Two upright steel posts, 30 mm in diameter and 485 mm long, carry the navigation lidar above the truck's body. They need a footing on the top edge of the bulkhead, which is a 20 mm steel plate standing across the truck.

Measured from the bulkhead's rear face, the posts' centres lie 10 mm to the rear. They stand 55 mm to each side of the truck's middle. They will be welded on all round.

The lidar is light, but people grab the head: allow 300 N, forwards or backwards, at the top of the posts. The truck's position depends on the lidar staying level, so the footing must not take a set. Dry, indoors. One per truck, 200 a year.

The posts' centres miss the bulkhead's 20 mm edge, so they need a ledge. I use a piece of 70 x 15 mm flat bar in S235, 170 mm long, sawn to length and welded along the bulkhead's top.

The length follows from the posts: 55 mm to the centre, 15 mm of radius and 15 mm for the weld on each side. To the rear the same 15 mm remains behind the posts. At the front the bar overhangs the bulkhead by 10 mm, so it can be welded along both faces and not just one.

A pull of 300 N at 500 mm is 150 N·m. Across a 170 x 15 mm section that gives 24 MPa, far from any lasting bend. There are no holes; a jig places the posts.

The model, in FreeCAD:

```python
"""Post seat, where it sits in the truck: x runs to the rear, y = 0 is the truck's middle, z = 0 the floor.

BULKHEAD_X is the bulkhead's front face; its rear face, from which the brief measures, is x = 1295.
"""

import FreeCAD as App
import Part
from FreeCAD import Vector

BULKHEAD_X = 1275
BULKHEAD_TOP = 1290
POST_X = 1305
POST_Y = 55
POST_SEAT_T = 15


def about(middle, size):
    return middle - size / 2, middle + size / 2


def block(xs, ys, zs):
    return Part.makeBox(xs[1] - xs[0], ys[1] - ys[0], zs[1] - zs[0], Vector(xs[0], ys[0], zs[0]))


xs = (BULKHEAD_X - 10, POST_X + 30)
ys = about(0, 2 * POST_Y + 60)
zs = (BULKHEAD_TOP, BULKHEAD_TOP + POST_SEAT_T)

result = block(xs, ys, zs)
Part.show(result)
```
